An outdoor battery port is shut by a latched plastic cap. This part keeps water out between the cap and its socket.

- It stays on the cap's nose, 19.35 × 21.85 mm with corners of about 1.1 mm, when the cap is pulled.
- Two flat faces squeeze it along the nose's axis. They are 2.4 mm apart when latched, and 2.2 mm for a moment as the lever passes over centre.
- Both faces are flat from 20.3 × 22.8 mm out to 22 × 25 mm.
- The lever can pull 100 N at most, and relies on the springback to stay shut.
- IP65, at -40 to +50 °C, often latched for years.
- 20,000 a year.

Years of squeeze and -40 °C suggest silicone. A solid ring of full width would push hard against a lever that has only 100 N, so the section is a hexagon: 1.8 mm wide at the middle and narrowing to a 0.4 mm lip at each end.

It is 3.2 mm high. The latched gap squeezes it by 25%, and the passing 2.2 mm by 31%. I estimate 70 N latched and 90 N at the peak, still to be tested.

The ring is 19.05 × 21.55 mm inside, 0.3 mm under the nose, so it is stretched on and stays there. Its lips then land on the flat part of both faces. It is pressed in a mould that parts at the widest line, between the lips, which keeps flash off the sealing edges.

The model, in FreeCAD:

```python
"""Cap seal. It grips the cap's nose, and lies between the rims of socket and cap."""

import FreeCAD as App
import Part
from FreeCAD import Vector

BODY_H = 26
SKIN = 2
BATTERY = 23.5
SEAL_STRETCH = 0.3
LIP_SEAL = (3.2, 1.8, 0.4)
PLUG_PLAY = 0.15


def lip_seal(across, radius, height, width, lip):
    """A ring along a rounded rectangle, whose flanks grip and whose two lips seal."""
    x = across[0] / 2 - radius
    y = across[1] / 2 - radius
    points = [
        Vector(-width / 2, 0, 0),
        Vector(-lip / 2, 0, height / 2),
        Vector(lip / 2, 0, height / 2),
        Vector(width / 2, 0, 0),
        Vector(lip / 2, 0, -height / 2),
        Vector(-lip / 2, 0, -height / 2),
    ]
    section = Part.Face(Part.makePolygon(points + points[:1]))
    section = section.translated(Vector(across[0] / 2, -y, 0))

    # Each side is extruded, and each corner revolved about its centre
    parts = []
    start = Vector(x, -y, 0)
    for corner in (Vector(x, y, 0), Vector(-x, y, 0), Vector(-x, -y, 0), Vector(x, -y, 0)):
        side = corner - start
        parts.append(section.extrude(side))
        section = section.translated(side)
        parts.append(section.revolve(corner, Vector(0, 0, 1), 90))
        section = section.rotated(corner, Vector(0, 0, 1), 90)
        start = corner
    return parts[0].multiFuse(parts[1:]).removeSplitter()


width = BATTERY

across = [size - 2 * SKIN - PLUG_PLAY - SEAL_STRETCH + LIP_SEAL[1] for size in (width, BODY_H)]

result = lip_seal(across, 1 + LIP_SEAL[1] / 2, *LIP_SEAL)
Part.show(result)
```
